A trolley is set to the width of its beam by moving loose discs from one side of each side plate to the other, along a 20 mm bolt. Nineteen of them at each of four bolt ends fill 114 mm, and a nut clamps the row with 30 kN against a steel collar 35 mm across; the nearest corner of the hoist's housing lies 20 mm from the bolt's axis. That makes 152,000 a year, handled with gloves on a ladder and left in dust and damp.

At 152,000 a year the process decides the price of this part. Cut from plate, each disc would lose its whole centre and the scrap between discs. Upset cold from wire, dished from both sides and pierced, it loses only the thin web that is punched out. C10C is soft enough for that.

Nineteen in 114 mm makes each one 6 mm thick. The bore is 20.5 mm, so the discs slide on the bolt by hand. The outside is 37 mm: it covers the 35 mm collar and still clears the housing's corner by more than 1 mm. Edges of 0.6 mm keep the discs from cutting gloves. They leave 677 mm² of each face, so between two discs the clamping force presses with 44 N/mm². Blackening alone hardly stops rust in the damp, so the discs are dipped in oil after it; the light rust that may still come in time does no harm to 6 mm of steel. Blackening adds hardly any thickness to a row of nineteen.

The part in CadQuery (millimetres):

```python
"""Spacer."""

import cadquery as cq

BOLT_HOLE = 20.5
EYE_D = 37
SPACER_T = 6
SPACER_EDGE = 0.6

result = (
    cq.Workplane("XY")
    .circle(EYE_D / 2)
    .extrude(SPACER_T)
    .edges("%CIRCLE")
    .chamfer(SPACER_EDGE)
    .faces(">Z")
    .workplane()
    .hole(BOLT_HOLE)
)
```
